This arm turns an ankle drive's torque into push and pull on a rod that tilts a humanoid robot's foot.

Datum: the face of the drive's output flange, on its axis. The flange is 34 mm across, with a 12 mm pilot standing 2.5 high, six M3 threads on a 23 mm circle that begin 4.5 mm under its face, and a 2 mm dowel on the same circle, midway between two threads and standing 3 proud. The rod's ball joint is centred 40 mm from the axis, on the side away from the drive. Its ball has flat faces 16 mm apart and a bore for an M6 screw. Round the flange, the shin's frame and cover lie only 1 mm behind the flange's face, and nothing on the arm may touch them as it swings.

The drive peaks at 24 N m. That puts 600 N on the rod in normal standing and 800 N with the toe down, reversing at every step. Keep the rod close to the flange, since its overhang loads the drive's bearing. 160 a year, used indoors.

Rod force acts 8 mm outside whatever plate I choose, so the arm is twisted as well as bent. A thin plate keeps the overhang short. I take 6 mm of 7075-T6, milled from bar.

In outline it is a 34 mm disc, matching the flange, that tapers to a 7 mm radius round the ball's screw. Just short of that hole it is 16 mm wide. With the toe down the rod pulls aslant, so its 800 N is 600 N square to the arm and 530 N along it, both 11 mm from mid-plate. The first gives 6.6 N m of twist and 44 MPa of shear there, the second 5.8 N m of flatwise bending and 61 MPa. Together that is about 100 MPa, a fifth of this alloy's yield. It is also under the 160 MPa that the bare alloy bears for 500 million reversals, though anodising takes some of that margin. Both fall toward the hub, because the arm widens, and edgewise bending adds only about 20 MPa there.

The pilot hole centres it, six countersunk M3 screws clamp it with their heads flush, and the dowel hole fixes its angle. The ball's screw goes into an M6 thread cut in the arm itself, so there is no nut on the drive's side. It is tumbled and anodised.

The part in FreeCAD (millimetres):

```python
"""Ankle crank."""

import math
import FreeCAD as App
import Part
from FreeCAD import Vector

Z = Vector(0, 0, 1)
CLEARANCE = {2: 2.4, 2.5: 2.9, 3: 3.4, 4: 4.5, 5: 5.5, 6: 6.6}
SUNK_HEAD = 2.24  # ISO 10642, times the thread
LEAD_IN = 0.4

# The small joint module's output
OUT_SCREW = 3
OUT_R = 11.5
PILOT = 12
FLANGE_D = 34
BOLTS = 6
DOWEL = 2

ANKLE_CRANK, ANKLE_CRANK_T = 40, 6  # at peak torque a rod takes 600 to 800 N, and the module's bearing 1.3 to 1.75 kN


def bolt_circle(r, count, z=0, start=None):
    first = 180 / count if start is None else start
    angles = [math.radians(first + 360 * k / count) for k in range(count)]
    return [Vector(r * math.cos(a), r * math.sin(a), z) for a in angles]


def belt(r1, r2, distance):
    """The outline that runs round two circles, the first at the origin and the second along x."""
    angle = math.acos((r1 - r2) / distance)
    c, s = math.cos(angle), math.sin(angle)
    a, b = Vector(r1 * c, r1 * s, 0), Vector(r1 * c, -r1 * s, 0)
    p, q = Vector(distance + r2 * c, -r2 * s, 0), Vector(distance + r2 * c, r2 * s, 0)
    edges = [
        Part.Arc(a, Vector(-r1, 0, 0), b).toShape(),
        Part.LineSegment(b, p).toShape(),
        Part.Arc(p, Vector(distance + r2, 0, 0), q).toShape(),
        Part.LineSegment(q, a).toShape(),
    ]
    return Part.Face(Part.Wire(edges))


def drilled(d, spots, depth):
    return [Part.makeCylinder(d / 2, depth, p, -Z) for p in spots]


def countersunk(size, spots, depth):
    head, shank = SUNK_HEAD * size / 2, CLEARANCE[size] / 2
    sink = head - shank
    tools = []
    for p in spots:
        tools.append(Part.makeCone(head, shank, sink, p, -Z))
        tools.append(Part.makeCylinder(shank, depth - sink, p - Vector(0, 0, sink), -Z))
    return tools


def led_in(d, depth):
    """A bore up from the origin with a chamfered mouth."""
    return [
        Part.makeCone(d / 2 + LEAD_IN, d / 2, LEAD_IN),
        Part.makeCylinder(d / 2, depth - LEAD_IN, Vector(0, 0, LEAD_IN)),
    ]


def bracket_foot(thickness):
    """Where a link is screwed onto a module's output: pilot hole, bolt circle and dowel. The flange's face is at z = 0."""
    tools = led_in(PILOT, thickness)
    tools += countersunk(OUT_SCREW, bolt_circle(OUT_R, BOLTS, thickness), thickness)
    tools += drilled(DOWEL + 0.02, bolt_circle(OUT_R, 1, thickness, 0), thickness)
    return tools


part = belt(FLANGE_D / 2, 7, ANKLE_CRANK).extrude(Vector(0, 0, ANKLE_CRANK_T))
part = part.cut(bracket_foot(ANKLE_CRANK_T))
part = part.cut(drilled(6, [Vector(ANKLE_CRANK, 0, ANKLE_CRANK_T)], ANKLE_CRANK_T))

result = part.removeSplitter()
Part.show(result)
```
